A robot's spinning weapon hangs on this fixed, upright part. Heights are from the seat under the lower bearing.

From 0 to 46 mm it carries a clamped stack: shields, two taper bearings with 25 mm bores, and a sleeve. The inner rings stand still and should slide on by hand. From 46 to 100 mm there is a 25 mm H7 socket in the body. An M12 screw comes down through the socket's end to 75.5 mm and pulls the part up with about 19 kN. Someone must hold the part from below meanwhile.

Underneath, a plastic skid seats at -10 mm. Its rim fits round a 36 mm diameter, and two M4 screws, 27 mm apart, hold it.

A full hit pushes sideways with 22.7 kN at 10 mm height; a landing pushes up with 1,100 N. Mass matters. One a year.

Bending at the socket's mouth rules this part. The hit acts 36 mm below it: 22,700 x 36 = 817 N m. On a 25 mm shank with a 10.2 mm bore that is 548 MPa, and the screw's pull adds 19,000 / 409 = 46 MPa, so the axle is 42CrMo4, turned, hardened and tempered, then ground.

The shank is 24.99 mm, a sliding fit in both rings and socket. It ends at 98 mm, 2 mm short of the socket's end, so the screw always pulls the stack tight. The M12 thread runs 29 mm down from the top, past the screw's tip, with 22.5 mm engaged.

The head, 36 mm across and 10 mm thick, supports the stack and fits the skid's rim. The bore through the middle saves mass and lets a 10 mm hexagon be broached 12 mm deep for the key. Two M4 holes, 7.2 mm deep, take the skid's screws.

The part in FreeCAD (millimetres):

```python
"""Axle. z = 0 is the shoulder under the lower bearing."""

import math

import FreeCAD as App
import Part
from FreeCAD import Vector

LEAD_IN = 0.5
BLADE_Z = 50
AXLE_D, AXLE_TOP, AXLE_HEAD_D, AXLE_HEAD_L, AXLE_TAP_DEPTH = 24.99, 148, 36, 10, 29  # g6: the cones stand still, and slide on by hand
AXLE_BORE, AXLE_KEY, AXLE_KEY_DEPTH = 10.2, 10, 12  # a hexagon key holds the axle from below
SKID_SCREW_DY = 27
SKID_TAP_DEPTH = 7.2
SIDES = (-1, 1)  # right, left


def round_bar(d, z0, z1, x=0, y=0):
    """A cylinder from z0 to z1, at the given x and y."""
    return Part.makeCylinder(d / 2, z1 - z0, Vector(x, y, z0))


def rims(shape, *circles):
    """The circular edges with the given (diameter, height)."""
    return [e for e in shape.Edges if isinstance(e.Curve, Part.Circle)
            and any(abs(2 * e.Curve.Radius - d) < 1e-3 and abs(e.Curve.Center.z - z) < 1e-3 for d, z in circles)]


SKID_SCREWS = [(0, side * SKID_SCREW_DY / 2) for side in SIDES]


def hex_socket(key, top, depth):
    radius = key / 2 / math.cos(math.pi / 6)
    points = [Vector(radius * math.cos(i * math.pi / 3), radius * math.sin(i * math.pi / 3), top - depth)
              for i in range(6)]
    hexagon = Part.Face(Part.makePolygon(points + points[:1]))
    return hexagon.extrude(Vector(0, 0, depth))


length = AXLE_TOP - BLADE_Z
axle = round_bar(AXLE_HEAD_D, -AXLE_HEAD_L, 0)
axle = axle.fuse(round_bar(AXLE_D, 0, length)).removeSplitter()
axle = axle.makeChamfer(LEAD_IN, rims(axle, (AXLE_HEAD_D, -AXLE_HEAD_L), (AXLE_D, length)))
axle = axle.cut(round_bar(AXLE_BORE, -AXLE_HEAD_L, length))
axle = axle.cut(round_bar(12, length - AXLE_TAP_DEPTH, length))  # M12
axle = axle.cut(hex_socket(AXLE_KEY, AXLE_KEY_DEPTH - AXLE_HEAD_L, AXLE_KEY_DEPTH))
for x, y in SKID_SCREWS:
    axle = axle.cut(round_bar(4, -AXLE_HEAD_L, SKID_TAP_DEPTH - AXLE_HEAD_L, x, y))  # M4

result = axle.removeSplitter()
Part.show(result)
```
